A small connecting link for a robot gripper. A yoke slides in a straight line and swings a lever; the link joins the two.

With the gripper shut, the yoke's pin is at (0, 0) and the lever's pin at (47.2, −4.7) mm. Both pins are 3 mm steel and stand upright; the yoke's is a slotted spring pin, 3.3 to 3.5 mm across before it is pressed into its 3 mm holes. The yoke moves 10.3 mm along x while the lever's pin runs on a 9 mm radius, so the link tilts between about 6° and 8°. At the yoke it works in a level slit 2 mm high and 12 wide at most, whose bottom is 6 mm behind the pin. At the lever it has 2 mm of height under a screw head. The yoke is round, with a 7.5 mm bore along its middle that runs on through the slit, and only the link in its slit keeps it from rolling over.

The spring pushes with 17 N; the motor can pull with 30 N. Dry running, no service. 400 a year.

Two eyes 47.4 mm apart follow from the pin positions. I cut the link by laser from 1.5 mm phosphor bronze sheet, which runs dry on steel pins and leaves 0.5 mm of play in slit and screw.

The bar is 6.5 mm wide, with a 3.1 mm eye at the lever. A 30 N pull gives 30 / (3.4 × 1.5) = 6 MPa beside that eye, where the link is narrowest. In compression it would buckle at roughly 880 N, against 17 N of spring, so nothing thicker is needed.

At the yoke the end grows to a 10 mm round head. It reaches past the yoke's bore onto the slit's flats and lets the yoke roll about 3° on the link, where the plain bar would lie within the bore and touch no flat at all. The link itself can roll about 4° on the lever's pin, so the yoke has some 7° in all. The head's radius of 5 mm stays at least 0.7 mm clear of the slit's bottom at every tilt: 1 mm when it is centred on the pin, less the 0.3 mm that its eye lets it shift.

The yoke's eye is 3.6 mm. Where the spring pin crosses the bore it can open again towards its free 3.3 to 3.5 mm, and would grip a 3.1 mm eye. The wider eye costs at most 0.6 mm of the yoke's 10.3 mm when push turns to pull. The lever's eye needs only 3.1 mm.

CAD program (CadQuery, mm):

```python
"""Grip link.

The origin is the middle of the yoke's eye, at half the sheet's thickness; the link lies along +x.
In the shut gripper it is turned from there by 5.7 degrees toward -y.
The pins' places below are measured along and across the robot's arm, from its turning axis.
"""

import math
import cadquery as cq

REACH = 254
NEMA8 = dict(side=20, length=38, holes=16, pilot=15, boss=1.5, nose=(9, 14), rod=(5, 30), collar=(7, 2), stroke=12.7, out=25)  # captive linear stepper; its rod stands out so far with the fingers shut
GRIP_X = 156
GRIP_Y = -2.7
DRAW_SCREW = (4, 16, 7, 3)  # shoulder, its length, head, its height; it draws the yoke open, and leaves it to the spring to shut
YOKE_GUIDE = 10
YOKE_PIN = 25
GIVE = DRAW_SCREW[1] - YOKE_GUIDE
YOKE_X = GRIP_X + NEMA8["out"] + GIVE
SWING = 35
LEVER_R = 9
LINK_PLATE_T = 1.5
LINK_PLATE_W = 6.5
LINK_HEAD_D = 10
LINK_EYE = 3.1
LINK_YOKE_EYE = 3.6  # the yoke's spring pin can open towards 3.5 between its seats


def polar(r, angle):
    return r * math.cos(math.radians(angle)), r * math.sin(math.radians(angle))


LEVER_PIN = (REACH + polar(LEVER_R, SWING - 90)[0], polar(LEVER_R, SWING - 90)[1])
LINK_PIN = (YOKE_X + YOKE_PIN, GRIP_Y)
LINK_PLATE_L = math.dist(LEVER_PIN, LINK_PIN)

link = (
    cq.Workplane("XY")
    .pushPoints([(LINK_PLATE_L / 2, 0)])
    .slot2D(LINK_PLATE_L + LINK_PLATE_W, LINK_PLATE_W)
    .extrude(LINK_PLATE_T / 2, both=True)
    .union(cq.Workplane("XY").circle(LINK_HEAD_D / 2).extrude(LINK_PLATE_T / 2, both=True))
    .faces(">Z")
    .workplane(origin=(0, 0, 0))
    .pushPoints([(0, 0)])
    .hole(LINK_YOKE_EYE)
    .pushPoints([(LINK_PLATE_L, 0)])
    .hole(LINK_EYE)
)

result = link
```
